Above a chiller's air louvres sits the panel with its controls, and over them the handhold for lifting the front. In mm: x from the middle, y back from the front, z up.

- Fixed for good between steel rails with inner faces at x = -119 and 87. They have slots for 12 long tabs, 34 up the control face and upright at y = 31.5, z = 440, and lugs at y = 11 to 21 that rise to z = 479.
- The control face leans back 30° from vertical, starting at y = 0.5, z = 363.5. On it, as (x, distance up the face): display front 59.6 × 41.6 at (-73, 31); keys 16 × 16 at (-22.5 and 21.5, 19 and 43); snap-in rocker 22 × 30 at (65, 25); a 160 × 58 foil centred at (-38, 31).
- The lid's underside is at z = 461, open from y = 5.3 to 21.7.
- Lifting force: half of 33 kg.
- The top louvre's face leans equally, starting at y = 0.5, z = 313. The air gap above it must stop a 12 mm finger.
- 1,500 a year.

One sheet can hold the controls, form the handhold and narrow the top air gap. It is 1.21 mm DC01 steel, laser cut, bent five times, and powder coated after welding to the rails.

The control face is 62 mm long, so the 58 mm foil lies on flat metal. Display and keys get 0.5 to 0.7 mm of play per side, and the rocker's cut-out is 0.2 mm oversize for the coat.

Above the face the sheet rises at y = 31.5, then comes forward at z = 458.8 as a roof for the fingers, and turns up at y = 13 into a lip that passes into the lid's opening. The lip ends against the rails' lugs. Lifting takes 33 × 9.81 / 2 = 162 N. Even if the 20.2 mm lip carried this alone at mid-span, it would see 162 × 206 / 4 / 82 = 102 MPa.

The lower edge ends at z = 344 and turns in by 5.5 mm. That narrows the air gap from 14.5 to 10.7 mm.

CAD program (build123d, mm):

```python
"""Fascia."""

from math import cos, radians, sin
from build123d import *

X = Vector(1, 0, 0)
Z = Vector(0, 0, 1)
CUT = Mode.SUBTRACT
LEFT, RIGHT = -1, 1
T = 1.21
COAT = 0.2  # cut-outs are this much larger, for the powder coat
SIDE_TOP = 460
GRIP_Y, GRIP_TOP = 13, 479  # the fascia's top roofs the recess, by which the front is lifted
FRONT_X = {LEFT: -119, RIGHT: 87}
LOUVRES = 6
LOUVRE_Z = 41
LOUVRE_PITCH = 50.5
LIP = 19.5
LIP_Y = 0.5
LEAN = 30
LIP_RETURN = 5.5  # turns the edge in, and keeps fingers out
FASCIA_Z, FASCIA_SLOPE = LOUVRE_Z + LOUVRES * LOUVRE_PITCH, 62
TAB_S = 34
TAB = 12
FASCIA_TAB_Z = 440
SLOPE = Plane((0, LIP_Y, LIP), x_dir=X, z_dir=(0, -cos(radians(LEAN)), sin(radians(LEAN))))
FACE = Plane(SLOPE.origin + Z * FASCIA_Z, x_dir=X, z_dir=SLOPE.z_dir)
KNEE = FACE.from_local_coords((0, FASCIA_SLOPE))
DISPLAY_AT, WINDOW = (-73, 31), (60, 42)
KEY = 16
KEYS = [(-22.5, 43), (-22.5, 19), (21.5, 43), (21.5, 19)]
ROCKER_AT = (65, 25)
ROCKER_HOLE = (22, 30)


def pad(size, height, radius=0, at=(0, 0), plane=Plane.XY):
    with BuildPart() as part:
        with BuildSketch(plane), Locations(at):
            RectangleRounded(*size, radius) if radius else Rectangle(*size)
        extrude(amount=height)
    return part.part


def folded(plane, line, span, t=T):
    """Sheet folded along a line of points and drawn out over span; the metal lies left of the line."""
    points = [Vector(p) for p in line]
    lefts = [Z.cross(b - a).normalized() for a, b in zip(points, points[1:])]
    pairs = list(zip(lefts[:1] + lefts, lefts + lefts[-1:]))
    back = [p + (a + b) * t / (1 + a.dot(b)) for p, (a, b) in zip(points, pairs)]
    with BuildPart() as part:
        with BuildSketch(plane.offset(min(span))) as section:
            Polygon(*points, *back[::-1], align=None)
            for p, q, (a, b) in list(zip(points, back, pairs))[1:-1]:
                outer, inner = (p, q) if a.cross(b).Z > 0 else (q, p)
                fillet(section.vertices().sort_by_distance(outer)[0], 2 * t)
                fillet(section.vertices().sort_by_distance(inner)[0], t)
        extrude(amount=max(span) - min(span), dir=plane.z_dir)
    return part.part


def slope_tab(z, xs, play=0):
    return pad((max(xs) - min(xs), TAB + 2 * play), -T - 2 * play, 0, (sum(xs) / 2, TAB_S), Plane(SLOPE.origin + Z * z, X, SLOPE.z_dir).offset(play))


def upright_tab(xs, play=0):
    return pad((max(xs) - min(xs), TAB + 2 * play), -T - 2 * play, 0, (sum(xs) / 2, FASCIA_TAB_Z), Plane.XZ.offset(play - KNEE.Y))


TAB_X = (FRONT_X[LEFT] - T, FRONT_X[RIGHT] + T)

with BuildPart() as fascia:
    add(folded(Plane.YZ, [(GRIP_Y, GRIP_TOP), (GRIP_Y, SIDE_TOP - T), (KNEE.Y, SIDE_TOP - T), (KNEE.Y, KNEE.Z), (LIP_Y, FASCIA_Z + LIP),
                          (LIP_Y, FASCIA_Z), (LIP_Y + LIP_RETURN, FASCIA_Z)], FRONT_X.values()))
    add([slope_tab(FASCIA_Z, TAB_X), upright_tab(TAB_X)])
    with BuildSketch(FACE):
        with Locations(DISPLAY_AT):
            Rectangle(*(size + 1 for size in WINDOW))
        with Locations(ROCKER_AT):
            Rectangle(*(size + COAT for size in ROCKER_HOLE))
        with Locations(*KEYS):
            Rectangle(KEY + 1, KEY + 1)
    extrude(amount=-T, mode=CUT)

result = fascia.part
```
